- Holds three aerials behind a drone's body, away from its power wiring.
- Datum: the lower deck's top, midway between the two rear posts; y aft, z up.
- Posts: 5 mm across, 20 mm high, at x = ±11. Both decks end at y = 5; the upper one's underside is at z = 20.
- Satellite receiver: 18 x 18 x 3 mm under a 15 mm patch that must face the sky, 8 g. Its lead comes from the front and plugs in underneath.
- Video aerial: 3.5 mm stem, 105 mm to its head, 8 g. The head must stand above a battery that reaches z = 88. Its lead ends in a plug 2.7 mm across, which must come out toward the front.
- Dipole: 146 mm span, lying across, 4.6 mm thick and 15 mm long at its middle. It must stay below the blades, which turn at z = 19.
- Top of the aerial: z = 144 at most.
- Accelerations up to four times gravity.
- 300 a year.

Everything carried weighs about 20 g, so even at four times gravity the load is under 1 N. Fit and routing decide the shape. It has a leaning bore, a pocket and undercut saddles, so it is printed in PA12 powder.

Two sleeves with 5.3 mm bores slide over the posts and fill the 20 mm between the decks, so the upper deck holds the mount down. A 5 mm tongue runs back to y = 60. Near its end a pocket holds the receiver, 3 mm deep over a 2 mm floor, with a slot for the plug and a groove underneath for the lead.

The mast starts at y = 6 and leans back 20 degrees. Upright, it would hit the upper deck's edge. It takes 45 mm of the stem in a 4 mm bore, which leaves room for glue and passes the plug; a 3.6 x 13 mm window lets the plug out forward. A gusset stiffens its root.

Two saddles under the tongue take the dipole, tied on, well below the blades.

The model, in build123d:

```python
"""Tail mount. Slides over the rear posts; z = 0 is the lower deck's top. y runs aft from the drone's centre: the rear posts, the brief's y = 0, stand at y = 70 here."""

import math
from build123d import *

UP = (Align.CENTER, Align.CENTER, Align.MIN)
DOWN = (Align.CENTER, Align.CENTER, Align.MAX)
SIDES = (1, -1)
LEAD_IN = 0.3
ARM_Z, ARM_T = 9, 5
MAIN_T = 2
POST_D = 5
POST_L = 20
MAIN_Z = ARM_Z + ARM_T
DECK_Z = MAIN_Z + MAIN_T
FRONT_POST, MID_POST = (11, -43), (16, 27.5)
REAR_POST = (11, 70)
POSTS = [(side * x, y) for x, y in (FRONT_POST, MID_POST, REAR_POST) for side in SIDES]
PRINTED_PLAY = 0.3
TONGUE_T, TAIL_END, TAIL_ROOT_HALF, TAIL_TIP_HALF, TAIL_SLEEVE_D = 5, 130, 15.5, 11, 8.4
GPS_Y = 119.5
GPS_BOARD = 18
GPS_T = 3
GROOVE_W, GROOVE_DEEP, PLUG_SLOT, PLUG_SLOT_Y = 4.4, 1.2, (8.8, 3.6), GPS_Y - 6  # for the satellite receiver's lead and plug
MAST_Y, MAST_LEAN, MAST_L, MAST_BASE, MAST_TOP = 76, 20, 55.5, 8.8, 6.6  # six-sided, across its flats
STEM_FROM = 10
MAST_BORE = 4  # sintered 0.25 small it still passes the stem and the lead's plug, and leaves room for the glue
MAST_WINDOW_W, MAST_WINDOW_FROM, MAST_WINDOW_TO, STEM_LEDGE = 3.6, 2, 15, 0.8  # the plug comes out forward; the stem stands on a ledge that begins this far behind its axis
DIPOLE_Y = 87.5
DIPOLE_Z = 11
DIPOLE_HUB_D = 4.6


def rounded(corners):
    """A face through corners (x, y) or (x, y, radius)."""
    points, turns = [Vector(*corner[:2]) for corner in corners], []
    for k, (corner, point) in enumerate(zip(corners, points)):
        back, on = (points[k - 1] - point).normalized(), (points[(k + 1) % len(points)] - point).normalized()
        radius, half = corner[2] if len(corner) > 2 else 0, math.radians(back.get_angle(on)) / 2
        reach, crown = radius / math.tan(half), radius / math.sin(half) - radius
        turns.append((point + back * reach, point + (back + on).normalized() * crown, point + on * reach) if radius else (point,))
    edges = []
    for turn, after in zip(turns, turns[1:] + turns[:1]):
        if len(turn) == 3:
            edges.append(Edge.make_three_point_arc(*turn))
        edges.append(Edge.make_line(turn[-1], after[0]))
    face = Face(Wire(edges))
    return face if face.normal_at().Z > 0 else -face


def flipped(corners, sx=-1, sy=1):
    """The mirror image of a run of corners, in the order that carries the outline on."""
    return [(sx * x, sy * y, *rest) for x, y, *rest in reversed(corners)]


def led_in(d, depth=None):
    """Cuts a hole with a chamfer at its mouth into the piece that is being built."""
    return CounterSinkHole(d / 2, d / 2 + LEAD_IN, depth, 90)


def from_below(*points):
    return Locations(*[Plane(point, z_dir=(0, 0, -1)) for point in points])


MAST_AXIS = Vector(0, math.sin(math.radians(MAST_LEAN)), math.cos(math.radians(MAST_LEAN)))
SADDLE_X, SADDLE_W, SADDLE_H, TIE_WAY = 5.3, 6, 3.3, (3, 1.3)  # the dipole is tied to two saddles

mast = Plane((0, MAST_Y, TONGUE_T), (1, 0, 0), MAST_AXIS)
half = [(TAIL_ROOT_HALF, REAR_POST[1] - TAIL_SLEEVE_D / 2 - 0.3, 4.4), (TAIL_ROOT_HALF, 86, 30), (TAIL_TIP_HALF, 112, 30), (TAIL_TIP_HALF + 0.5, TAIL_END, 2)]
with BuildPart() as mount:
    with BuildSketch():
        add(rounded(half + flipped(half)))
    extrude(amount=TONGUE_T)
    fillet(mount.edges().group_by(Axis.Z)[-1], 0.8)
    with Locations(*POSTS[4:]):
        Cylinder(TAIL_SLEEVE_D / 2, POST_L, align=UP)
    with from_below(*POSTS[4:]):
        led_in(POST_D + PRINTED_PLAY)
    for along, flats in ((-2.5, MAST_BASE), (MAST_L, MAST_TOP)):
        with BuildSketch(mast.offset(along)):
            RegularPolygon(flats / 2, 6, major_radius=False)
    loft()
    with BuildSketch(Plane.YZ):  # gusset behind the mast
        Polygon((MAST_Y + 3, TONGUE_T - 1), (MAST_Y + 19, TONGUE_T - 1), (MAST_Y + 9.5, TONGUE_T + 19), align=None)
    extrude(amount=1.2, both=True)
    with Locations(mast.offset(MAST_L)):
        led_in(MAST_BORE, MAST_L - STEM_FROM)
    with BuildSketch(Plane(mast.from_local_coords((0, STEM_LEDGE, MAST_WINDOW_FROM)), (1, 0, 0), -mast.y_dir)):  # window for the antenna's lead and its plug
        RectangleRounded(MAST_WINDOW_W, MAST_WINDOW_TO - MAST_WINDOW_FROM, 1, align=(Align.CENTER, Align.MIN))
    extrude(amount=MAST_BASE, mode=Mode.SUBTRACT)
    with Locations(*[(side * SADDLE_X, DIPOLE_Y) for side in SIDES]):
        Box(SADDLE_W, DIPOLE_HUB_D, SADDLE_H, align=DOWN)
        Box(TIE_WAY[0], DIPOLE_HUB_D, TIE_WAY[1], align=DOWN, mode=Mode.SUBTRACT)
        with Locations((0, 0, DIPOLE_Z - DECK_Z)):
            Cylinder(DIPOLE_HUB_D / 2, SADDLE_W, rotation=(0, 90, 0), mode=Mode.SUBTRACT)
    with Locations((0, GPS_Y, TONGUE_T)):
        Box(GPS_BOARD + PRINTED_PLAY, GPS_BOARD + PRINTED_PLAY, GPS_T, align=DOWN, mode=Mode.SUBTRACT)
    with Locations((0, PLUG_SLOT_Y)):
        Box(*PLUG_SLOT, TONGUE_T, align=UP, mode=Mode.SUBTRACT)
        Box(GROOVE_W, TAIL_END, GROOVE_DEEP, align=(Align.CENTER, Align.MAX, Align.MIN), mode=Mode.SUBTRACT)

result = mount.part
```
